Across the top of a wire spectacle front runs a slim second bar, above the bridge. Your datum is the midpoint between the two rim crests. These are 67.4 mm apart, level, and curve at about 72 mm radius. The rim wire is 2 mm deep front to back and leans back 7° at the crests.

A removable dark front has its own bar, which passes 1.7 mm ahead of the rim wire's mid-depth; the two must not touch. Spreading the temples loads this part about a vertical axis: 45 N·mm in wear, 90 N·mm in a careless pull, after which it should spring back. Sweat and rain reach it. We build 60,000 frames a year, with one bar each.

The bar must spring back at 90 N·mm yet look slim from the front. I put the material into depth: 1.8 mm front to back and 0.8 mm high gives 0.8 × 1.8² / 6 = 0.43 mm³, and so 210 MPa. Soft 304 yields at about 205 MPa, so the bar is hard-drawn 301 flat wire, brazed quickly to keep most of its temper.

It is 70 mm long, reaching 1.3 mm past each crest. On a 72 mm curve the gap stays under 0.05 mm for about 2.7 mm from the crest, so each seam is about 4 mm long without any shaped foot.

The wire is bowed forward by about 0.5 mm, with a 500 mm radius in the middle. Its front then lies about 1.4 mm ahead of the rims' mid-depth, clear of the dark front's bar.

CAD program (FreeCAD, mm):

```python
"""Brow bar. The origin is at the middle of its height, 0.4 above the midpoint between the rim crests. x runs across, y to the back and z up; y and z lean back 7 degrees with the rims."""

import math

import FreeCAD as App
import Part
from FreeCAD import Vector

BROW_THICK, BROW_DEPTH, BROW_HALF, BROW_BOW, BROW_BEND = 0.8, 1.8, 35, 0.6, 500  # bar and bridge share the temples' spreading moment

slope = math.atan2(BROW_BOW, BROW_HALF)
bend_x = BROW_BEND * math.sin(slope)
bend_y = -BROW_BOW + bend_x * math.tan(slope)
bend_mid = -BROW_BOW + BROW_BEND * (1 / math.cos(slope) - 1)


def side_points(offset):
    """Points from left to right along the bar, offset to the back of its middle line."""
    dx = offset * math.sin(slope)
    dy = offset * math.cos(slope)
    z = -BROW_THICK / 2
    return [
        Vector(-BROW_HALF + dx, dy, z),
        Vector(-bend_x + dx, bend_y + dy, z),
        Vector(0, bend_mid + offset, z),
        Vector(bend_x - dx, bend_y + dy, z),
        Vector(BROW_HALF - dx, dy, z),
    ]


front = side_points(-BROW_DEPTH / 2)
back = side_points(BROW_DEPTH / 2)

outline = Part.Wire([
    Part.LineSegment(front[0], front[1]).toShape(),
    Part.Arc(front[1], front[2], front[3]).toShape(),
    Part.LineSegment(front[3], front[4]).toShape(),
    Part.LineSegment(front[4], back[4]).toShape(),
    Part.LineSegment(back[4], back[3]).toShape(),
    Part.Arc(back[3], back[2], back[1]).toShape(),
    Part.LineSegment(back[1], back[0]).toShape(),
    Part.LineSegment(back[0], front[0]).toShape(),
])

bar = Part.Face(outline).extrude(Vector(0, 0, BROW_THICK))

result = bar
Part.show(result)
```
